A pool cleaner's impeller shaft gets its torque from this gear: 0.073 N m at 1,225 rpm, and 0.25 N m for a moment if the impeller jams.

The mating pinion is steel, 18 teeth, module 0.6, 20°, on a centre 27 mm away; ratio 4 to 1. Take the retaining clip's upper face on the shaft as zero. The pinion reaches from −0.7 to 6.5 mm. The shaft is 6 mm in diameter, with one flat 2.3 mm from its axis up to 6.3 mm; above that it is round. At 8.5 mm sits a ball bearing whose inner ring is 8.2 mm across, and the gear must not touch the outer ring. A fixed cover lies at 8 mm everywhere outside the bearing's seat.

The gear goes on from below, before the clip. It runs in a closed, dry space where quiet counts. Make 50,000 a year.

Acetal runs quietly on steel without oil, and injection moulding gives teeth and bore in one shot. The ratio sets 72 teeth, 44.4 mm over the tips. The face is 6 mm wide, inside the pinion's length; running tooth force is only 0.073 / 0.0216 = 3.4 N.

Torque comes through a D-shaped bore. In a jam, the edge of the flat sees about 3 × 250 / (6 × 1.93²) = 34 MPa, roughly half of what acetal bears before it yields.

A conical nose fills most of the room up to the bearing. It narrows to 8.2 mm, so it meets the inner ring only, and leaves 0.25 mm of end play above the clip. Its bore is round, since the shaft's flat has ended there.

Both faces are recessed by 1.8 mm, leaving a 2.4 mm web and a rim of similar thickness. Even walls shrink evenly and keep the teeth round. Teeth and bore are formed in the same mould half, so they run true.

CAD program (build123d, mm):

```python
"""Gear wheel. Drawn upside down: z = 0 is its upper toothed face, 6 mm above the clip's upper face, and the nose points to -z.
GEAR_Z (the clip's upper face) and LOW_BEARING (the bearing's underside) are heights above the pool floor.
It lies between the shaft's clip and, with its nose, the bearing's inner ring; the flat takes the torque."""

import math
from collections import namedtuple
from build123d import *

DRAFT = 1
RIB_DRAFT = 0.6
MODULE = 0.6
WHEEL_TEETH = 72
BACKLASH = 0.2
GEAR_Z = 86
GEAR_H = 6
BEARING_BORE = 6
LOW_BEARING = 94.5
END_PLAY = 0.25
GEAR_FLAT = 2.3
CUT = Mode.SUBTRACT
Via = namedtuple("Via", "x y")  # the middle of an arc in an outline
Round = namedtuple("Round", "x y radius")  # a rounded corner of an outline


def tan(angle):
    return math.tan(math.radians(angle))


def polar(radius, angle):
    return radius * math.cos(math.radians(angle)), radius * math.sin(math.radians(angle))


def outline(*points, plane=Plane.XY):
    """A closed sketch of lines and arcs."""
    edges, start, middle = [], points[0][:2], None
    for point in (*points[1:], points[0]):
        if isinstance(point, Via):
            middle = tuple(point)
            continue
        edges.append(Edge.make_three_point_arc(start, middle, point[:2]) if middle else Edge.make_line(start, point[:2]))
        start, middle = point[:2], None
    with BuildSketch(plane) as sketch:
        add(Face(Wire(edges)))
        for corner in points:
            if isinstance(corner, Round):
                fillet(sketch.vertices().sort_by_distance(corner[:2])[0], corner.radius)
    return sketch.sketch


def section(*points):
    """An outline in radius and height."""
    return outline(*points, plane=Plane.XZ)


def tapered(sketch, z0, z1, draft=DRAFT):
    """The sketch at height z0, drawn to z1 and narrowing by the draft."""
    solid = Solid.extrude(sketch.face().moved(Pos(0, 0, z0)), (0, 0, z1 - z0))
    sides = [face for face in solid.faces() if abs(face.normal_at().Z) < 0.5]
    return solid.draft(sides, Plane((0, 0, z0), z_dir=(0, 0, z1 - z0)), draft) if draft else solid


def peg(d, z0, z1, draft=RIB_DRAFT):
    """A round boss or hole, d across at z0 and narrowing toward z1."""
    plane = Plane((0, 0, z0), x_dir=(1, 0, 0), z_dir=(0, 0, z1 - z0))
    height = abs(z1 - z0)
    return Solid.make_cone(d / 2, d / 2 - height * tan(draft), height, plane) if draft else Solid.make_cylinder(d / 2, height, plane)


def hole(d, z0, z1):
    return peg(d, z0, z1, 0)


def spur(teeth):
    """Involute teeth of 20 degrees, the first centred on +x."""
    pitch = MODULE * teeth / 2
    base, tip, root = pitch * math.cos(math.radians(20)), pitch + MODULE, pitch - 1.25 * MODULE

    def half(r):
        pressure = math.acos(base / max(r, base))
        return math.degrees((math.pi * MODULE - BACKLASH) / 4 / pitch + tan(20) - math.radians(20) - math.tan(pressure) + pressure)

    points = []
    for k in range(teeth):
        at = 360 * k / teeth
        points += [polar(root, at - half(root)), Via(*polar(pitch, at - half(pitch))), polar(tip, at - half(tip)),
                   polar(tip, at + half(tip)), Via(*polar(pitch, at + half(pitch))), polar(root, at + half(root))]
    return outline(*points)


def d_shape(d, flat):
    """A round with one flat toward +x."""
    y = math.sqrt(d**2 / 4 - flat**2)
    return outline((flat, -y), (flat, y), Via(-d / 2, 0))


nose = GEAR_Z + GEAR_H + END_PLAY - LOW_BEARING
with BuildPart() as gear:
    extrude(spur(WHEEL_TEETH), GEAR_H)
    for face, way in ((0, 1), (GEAR_H, -1)):
        revolve(section((5.6, face), (18.6, face), (18.4, face + 1.8 * way), (5.8, face + 1.8 * way)), Axis.Z, mode=CUT)
    add(peg(10.2, 0, nose, 24))
    add(tapered(d_shape(BEARING_BORE + 0.15, GEAR_FLAT + 0.08), GEAR_H, 0, 0), mode=CUT)
    add(hole(BEARING_BORE + 0.15, nose, 0), mode=CUT)

result = gear.part
```
